One gear pattern serves five shafts round a robot's lift: one shaft drives a central gear, and that gear turns four lifting screws. The central gear has 112 teeth of module 2, a 20° pressure angle, a 20 mm face and hardened flanks; every shaft stands 150 mm from its centre. The shafts are 25 mm, ground 0.012 mm oversize, with an 8 × 7 × 18 mm key seated 4 mm deep, and a shoulder on one side. The driving shaft brings 29 N m, and up to 58 N m for short moments, at 250 rpm in both directions. The gears run in grease and cannot be reached without dismantling the lift. With 150 robots a year, 750 are needed.

The spacing fixes the tooth count: 2 × 150 / 2 − 112 = 38 teeth, 76 mm on the pitch circle.

The driving gear is the worst case. At 58 N m its teeth carry 58 / 0.038 = 1,530 N. Over a 20 mm face, with a form factor of about 0.38, the root sees 100 MPa. A wider gear would gain nothing, since the mating face is also 20 mm.

Wear matters more than strength, because the gears are hard to reach. I use 42CrMo4, hobbed and then hardened. The bore is ground last, to remove the distortion of hardening.

The keyway is broached right through, 3.3 mm deep, with 0.5 mm corner radii. The key's 10 mm of straight flank bears 77 MPa at 29 N m and about 155 MPa at the peak; the tight bore helps.

There is no hub, so the gear is symmetrical. Both ends of the bore have a 0.5 mm lead-in, and it can be pressed on either way round.

The part in build123d (millimetres):

```python
"""Lift pinion."""

import math
from functools import cache
from build123d import *

LIFT_MODULE = 2
PINION_TEETH = 38
BACKLASH = 0.1
GEAR_W = 20
NECK_BEARING = (25, 47, 12)
LIFT_KEY = (8, 7, 18, 4, 3.3)
KEYWAY_R, HUB_FILLET = 0.5, 0.8
BREAK = 0.5
HIGH = (Align.CENTER, Align.CENTER, Align.MAX)


def polar(r, angle):
    return r * math.cos(math.radians(angle)), r * math.sin(math.radians(angle))


def holes(d, points, plane=Plane.XY, depth=None, lead_in=0):
    with Locations(*[plane.location * Pos(*p) for p in points]):
        if lead_in:
            CounterSinkHole(d / 2, d / 2 + lead_in, depth, 90)
        else:
            Hole(d / 2, depth)


def level(z):
    return Plane.XY.offset(z)


def gear_outline(module, teeth, backlash=BACKLASH):
    """A 20 degree involute wheel with a tooth on +x, its roots as a hob leaves them."""
    r, pressure, tip_r = module * teeth / 2, math.radians(20), 0.38 * module
    base, involute = r * math.cos(pressure), lambda a: math.tan(a) - a
    depth = 1.25 * module - tip_r
    aside = math.pi * module / 4 + backlash / 2 - depth * math.tan(pressure) - tip_r / math.cos(pressure)
    flank = []
    for slope in (0, 25, 45, 60, 70):
        s = math.radians(slope)
        x, y = r - depth - tip_r * math.cos(s), depth * math.tan(s) + tip_r * math.sin(s)
        flank.append((math.hypot(x, y), math.pi / teeth - math.atan2(y, x) + (depth * math.tan(s) - aside) / r))
    start = flank[-1][0]
    for k in range(1, 6):
        at = start + (r + module - start) * k / 5
        flank.append((at, (math.pi * module / 2 - backlash) / (2 * r) + involute(pressure) - involute(math.acos(base / at))))
    rising, falling = ([polar(at, way * math.degrees(a)) for at, a in flank] for way in (-1, 1))
    with BuildLine() as tooth:
        Spline(*rising)
        RadiusArc(rising[-1], falling[-1], -(r + module))
        Spline(*falling[::-1])
        Line(falling[0], polar(flank[0][0], 360 / teeth - math.degrees(flank[0][1])))
    return Face(Wire([edge.rotate(Axis.Z, 360 * k / teeth) for k in range(teeth) for edge in tooth.edges()]))


def pinion(module, teeth, width, bore, key, hub=(0, 0)):
    with BuildPart() as gear:
        extrude(gear_outline(module, teeth), width)
        if hub[1]:
            Cylinder(hub[0] / 2, hub[1], align=HIGH)
            fillet([e for e in gear.edges().filter_by(GeomType.CIRCLE) if e.radius == hub[0] / 2 and e.center().Z > -1], HUB_FILLET)
        holes(bore, [(0, 0)], level(width), lead_in=BREAK)
        holes(bore, [(0, 0)], Plane.YX.offset(hub[1]), lead_in=BREAK)
        with BuildSketch(level(-hub[1])):
            RectangleRounded(bore / 2 + key[4], key[0], KEYWAY_R, align=(Align.MIN, Align.CENTER))
        extrude(amount=width + hub[1], mode=Mode.SUBTRACT)
    return gear.part


@cache
def make_lift_pinion():
    return pinion(LIFT_MODULE, PINION_TEETH, GEAR_W, NECK_BEARING[0], LIFT_KEY)


result = make_lift_pinion()
```
